- Pivot for the links that carry a mower's cutting deck; each mower has eight, so 160,000 a year.
- Datum: the middle of a plastic fork, along the pivot's axis. The fork is 20.4 mm wide outside and 13 mm inside, and its holes are 5.91 mm.
- A plastic link eye, 12 mm wide with a 6.2 mm bore, swings 11.5° each way between the cheeks. Only the eye may turn on the pin.
- Worst load: 150 N across the middle, when the mower drives the deck against a root.
- It must not work out sideways in years of vibration.
- Room: 5.5 mm beyond the fork on each side.
- Always wet, full of clippings, never greased.

At 160,000 a year, a headed wire pin wastes almost no metal, and stainless 304 won't rust into the plastic.

The pin is 6 mm, so it presses into the fork by 0.09 mm and leaves the eye 0.2 mm to turn. The wear then falls on the wide eye and not on the thin cheeks.

Strength doesn't decide the size. Taken as a beam between the cheeks' middles, 150 N gives 150 × 16.7/4 = 626 N mm, or 30 MPa. The plastic decides: the eye sees 150/(6 × 12) = 2.1 MPa and the cheeks 3.4 MPa.

The press fit may relax, so the pin is also locked at both ends. A head of 10 × 2 mm stops it on one side. On the other, a groove 5 mm across and 0.75 mm wide takes a standard E-clip, 21.1 mm from the head, which leaves 0.7 mm for tolerances. A 0.5 mm chamfer leads the tip in.

The model, in CadQuery:

```python
"""Link pin. Its axis is z; z = 0 lies under the head, 10.55 mm from the fork's middle, and the shank runs toward -z."""

import cadquery as cq

PIN_D, PIN_GROOVE, PIN_HEAD, FORK = 6, 5, (10, 2), (13, 20.4)  # fork: inside and outside

PIN_GRIP, PIN_L = FORK[1] + 0.7, 24.5

head, high = PIN_HEAD
r, groove = PIN_D / 2, PIN_GROOVE / 2

# grooved for an E-clip DIN 6799 5
result = (
    cq.Workplane("XZ")
    .polyline([
        (0, high),
        (head / 2 - 0.4, high),
        (head / 2, high - 0.4),
        (head / 2, 0),
        (r, 0),
        (r, -PIN_GRIP),
        (groove, -PIN_GRIP),
        (groove, -PIN_GRIP - 0.75),
        (r, -PIN_GRIP - 0.75),
        (r, 0.5 - PIN_L),
        (r - 0.5, -PIN_L),
        (0, -PIN_L),
    ])
    .close()
    .revolve(360, (0, 0, 0), (0, 1, 0))
)
```
